When the double doors on a substation's side are open, a gap shows between the door post and the first cabinet, and this part shuts it so that nobody reaches through into the maintenance room. From the edge of the door opening and the wall's outer face, the post's door stop juts 25 mm into the opening with its back at 40 mm, and the cabinets, 2000 mm high, begin at 240 mm; their fronts lie 105 mm in on one side of the house and 90 mm on the other, where the arrangement is mirrored. The cabinets are lowered in from above after this part is in place, so it must not touch them; it carries no load, meets rain only while the doors are open, and 400 are needed a year.

The gap runs sideways and in depth, so a flat strip would leave a slot at the cabinet's corner. I fold an angle from 2 mm DC01 instead, as tall as the cabinets, 2000 mm.

The front leg is 225 mm wide. It starts 5 mm from the opening's edge and laps the back of the door stop by 20 mm, which gives it a face to be welded to. It ends at 230 mm, so 10 mm stay free for lowering the cabinets.

The other leg turns inward to a depth of 135 mm and runs beside the cabinet. It overlaps the cabinet's side by 30 mm where the front lies at 105 mm, and by 45 mm where it lies at 90 mm, so all that stays open beside it is a 10 mm slot, too narrow for a 12 mm finger. It also stiffens the free edge. An angle without holes fits the mirrored side when it is turned upside down, so one piece does for both.

The model, in FreeCAD:

```python
"""Row filler."""

import math

import FreeCAD as App
import Part
from FreeCAD import Vector

SKIN = 2
WALL = 40
BEND = 3
DOUBLE_BAY = (740, 3400)  # the LV side has the same doors
PARTITION_Y = 3380
CABINET_W = 800
CABINET_H = 2000
HV_FRONT = 105
ROW_START = PARTITION_Y - 3 * CABINET_W
ROW_PLAY = 10

reach = ROW_START - ROW_PLAY - DOUBLE_BAY[0]
left = 5
end = HV_FRONT + 30
z = -CABINET_H / 2

# Section of folded sheet, with the inside radius BEND
outer = BEND + SKIN
cx, cy = reach - outer, WALL + outer
d = math.sqrt(0.5)

a = Vector(left, WALL, z)
b = Vector(cx, WALL, z)
c = Vector(reach, cy, z)
e = Vector(reach, end, z)
f = Vector(reach - SKIN, end, z)
g = Vector(reach - SKIN, cy, z)
h = Vector(cx, WALL + SKIN, z)
i = Vector(left, WALL + SKIN, z)

section = Part.Wire([
    Part.LineSegment(a, b).toShape(),
    Part.Arc(b, Vector(cx + outer * d, cy - outer * d, z), c).toShape(),
    Part.LineSegment(c, e).toShape(),
    Part.LineSegment(e, f).toShape(),
    Part.LineSegment(f, g).toShape(),
    Part.Arc(g, Vector(cx + BEND * d, cy - BEND * d, z), h).toShape(),
    Part.LineSegment(h, i).toShape(),
    Part.LineSegment(i, a).toShape(),
])

result = Part.Face(section).extrude(Vector(0, 0, CABINET_H))
Part.show(result)
```
